- Seals one end of a glass cylinder to a flat metal plate, for vacuum down to 0.02 mbar.
- Glass: 120 mm outside, 110 mm bore (107.2 at the narrowest), end ground flat. It must never touch metal.
- Plate: flat land out to 124 mm diameter. Inside it a step rises 4 mm: 108 mm across for the first 1 mm, then coned to 104 mm.
- No clamp. The first seal comes from the weight of a lid; then air presses with up to 1.15 kN.
- It must stay on the glass when the glass is lifted off, many times a day.
- Meets argon, alcohol and a warm lid; little outgassing.
- Need: 200 a year, two in each machine.

An L section does both jobs: a flat web seals under the glass, and a lip grips round it. The web is 7 mm thick and keeps the glass off the land. Once stretched, it covers the glass's end from 111 to 120 mm across. Under full air load it carries 1,150 N on those 1,633 mm², or 0.70 MPa.

The lip stands 6 mm above the web. Its bore is 117.6 mm, 2% under the glass, so it is stretched on and lifts away with it. The stretch opens the web's bore too, from 108.6 mm to about 111 mm. It then clears the step by 1.5 mm per side, and the cone leads it into place.

The web's thickness keeps the glass from touching metal sideways. On a 2 mm web, the glass's end would sit where the step is still 106.7 mm across. The narrowest glass has 0.27 mm per side there, but the gasket lets it slide 1.5 mm. A 5 mm web would clear the step, but not surely the rim of the shield under the lid. That rim is 104 mm across and reaches 6 mm from the land. The slide would leave 0.1 mm beside it, and its screw holes have 0.2 mm of play.

So the web is 7 mm thick and the whole gasket 13 mm high. Even squeezed by a tenth, to 6.3 mm, the web holds the glass 2.3 mm beyond the top of the step and 0.3 mm beyond the rim. The shield's screw heads reach further, but stay 0.65 mm inside the narrowest glass. Two such webs lift the lid 10 mm more than 2 mm ones would, and the stage can rise by as much.

FKM outgasses little and stands the warmth. Compression moulding suits 200 a year with one simple mould. Its parting line runs at the tip of the lip, so no flash crosses a seal face.

The model, in FreeCAD:

```python
"""Gasket."""

import FreeCAD as App
import Part
from FreeCAD import Vector

PLATE_D = 124
STEP_D = 108
GLASS_D = 120
GASKET_T = 7  # holds the glass beyond the step, 4 high, and the shield's rim, at 6
GASKET_H = 13


def rod(d, z0, z1):
    return Part.makeCylinder(d / 2, z1 - z0, Vector(0, 0, z0))


def ring(d, bore, h):
    return rod(d, 0, h).cut(rod(bore, 0, h))


gasket = ring(PLATE_D, STEP_D + 0.6, GASKET_H)
gasket = gasket.cut(rod(0.98 * GLASS_D, GASKET_T, GASKET_H))

result = gasket.removeSplitter()
Part.show(result)
```
